Inside a two-door freezer, the fixed post between the doors needs a skin on its cold side that holds in poured foam and carries the front shelf uprights of both bays. Measured from the post's centre line, the skin's front edge and the liner floor, plastic door frames overlap its sides at ±90 mm over the first 10 mm of depth, the ceiling is 1560 mm up, and a temperature probe hanging behind the post leaves room to 88 mm back. On each side stand uprights 25 mm wide, centred 55 mm back and held by M4 screws at 43, 693, 751 and 1401 mm up, which bring about 590 N down on that side; the surface is wiped with detergent and 70% ethanol at temperatures down to -30 °C, and the yearly need is 1,500.

A U-shaped channel, open to the front, gives both rows of uprights a flat side and leaves its inside free for the foam. Stainless steel 304 stands the ethanol and the wash water. The channel is laser-cut and bent from 0.8 mm sheet, with only two bends and no seam on the room side.

It is 180 mm wide outside, to fit between the overlapping frames. The depth of 73 mm follows from the uprights: their rear edges lie 67.5 mm back, and with a 4 mm inside bend radius the side stays flat to 68.2 mm. Each upright therefore seats fully on flat metal, and 15 mm remains to the probe.

Four 6 mm holes in each side take M4 rivet nuts, because the foam leaves no access from inside. Each screw carries about 590 / 4 = 148 N, which presses on the hole's edge with 148 / (6 x 0.8) = 31 MPa.

CAD program (build123d, mm):

```python
"""Post channel. The post's centre line is at x = 0, the skin's front edge at y = 105 and the liner floor at z = 220; y runs to the back, z up."""

from build123d import *

WIDTH = 1427
FACE = 80
SKIN = 0.8
EDGE_R = 4
BREAKER_D = 25
FRONT = FACE + BREAKER_D
FLOOR = 220
CEILING = 1780
STILE = 90
POST_BACK = 178
NUT_HOLE = 6
UPRIGHT_SCREW = 325
PITCH = 29.5
UPRIGHT_YS, UPRIGHT_ZS = (160, 690), (588, 588 + 24 * PITCH)
UPRIGHT_HOLES = [z + k * UPRIGHT_SCREW for z in UPRIGHT_ZS for k in (-1, 1)]
SUB = Mode.SUBTRACT
ALONG = {"X": (0, 90, 0), "Y": (-90, 0, 0), "Z": (0, 0, 0)}


def holes(d, places, axis="Z", length=20):
    with Locations(*places):
        Cylinder(d / 2, length, rotation=ALONG[axis], mode=SUB)


def prism(sketch, plane, span, mode=Mode.ADD):
    start, end = sorted(v * sum(plane.z_dir) for v in span)
    extrude(plane.offset(start) * sketch, end - start, dir=plane.z_dir, mode=mode)


def fold(plane, points, t, span, r=None):
    """Sheet t thick, to the left of the points, bent at each of them to the inside radius r."""
    face = [Vector(p) for p in points]
    left = [(b - a).normalized().rotate(Axis.Z, 90) for a, b in zip(face, face[1:])]
    back = [p + (m + n) * t / (1 + m.dot(n)) for p, m, n in zip(face, left[:1] + left, left + left[-1:])]
    with BuildSketch(mode=Mode.PRIVATE) as section:
        Polygon(*face, *back[::-1], align=None)
        for p, q, m, n in zip(face[1:], back[1:], left, left[1:]):
            outer, inner = (p, q) if m.cross(n).Z > 0 else (q, p)
            fillet(section.vertices().sort_by_distance(outer)[0], (r or t) + t)
            fillet(section.vertices().sort_by_distance(inner)[0], r or t)
    prism(section.sketch, plane, span)


with BuildPart() as part:
    fold(Plane.XY, [(STILE, FRONT), (STILE, POST_BACK), (-STILE, POST_BACK), (-STILE, FRONT)], SKIN, (FLOOR, CEILING), EDGE_R)
    holes(NUT_HOLE, [(0, UPRIGHT_YS[0], z) for z in UPRIGHT_HOLES], "X", WIDTH)

result = part.part
```
